Hinge pins of 30 mm diameter carry the smaller cylinders of an underwater vehicle. Each pin has a slot across its head, and something must sit in that slot so that the pin neither turns nor slides out.

- The slot is 6.6 mm wide. Its floor lies 10 mm from the pin's axis.
- The bracket's face lies 0.3 mm outward of the slot's inner side. It has two M8 threads, 36 mm apart, 20.3 mm from the pin's axis.
- A pin that seizes under 62 kN tries to turn with about 140 Nm.
- The pin must be freed with hand tools after years in the sea.
- Eight a year.

This is the job of a locking plate to DIN 15058, so I keep to its form: a flat strip 60 × 20 × 6 mm with two 9 mm holes, 36 mm apart. The 6 mm thickness slides into the 6.6 mm slot. The strip's long edge lies 10.3 mm from the pin's axis, 0.3 off the slot's floor, so it goes in by hand but stops the pin almost at once.

If the pin seizes, the end of its slot's floor presses on the strip 10.8 mm off the middle, with 140/0.0108 = 13.0 kN. The nearer screw takes about 10 kN of that, which a high-strength stainless M8 carries.

Stainless steel 316 keeps the strip from rusting into its slot, and it needs no paint that would fill the play. It is laser-cut with its holes. Corners rounded to 8 mm spare hands and hoses.

The part in CadQuery (millimetres):

```python
"""Small keeper. The origin is midway between its holes, on the face that lies on the bracket; the pin's axis is 20.3 away, toward +y."""

import cadquery as cq

CLEAR = {3: 3.4, 4: 4.5, 5: 5.5, 6: 6.6, 8: 9, 10: 11, 12: 13.5, 16: 17.5, 24: 26}
CAP_T = 6
plate = (60, 20, CAP_T)
screw = 8
span = 36
corner = 8

result = (
    cq.Workplane("XY")
    .box(*plate, centered=(True, True, False))
    .edges("|Z")
    .fillet(corner)
    .faces(">Z")
    .workplane(origin=(0, 0, CAP_T))
    .pushPoints([(s * span / 2, 0) for s in (-1, 1)])
    .hole(CLEAR[screw])
)
```
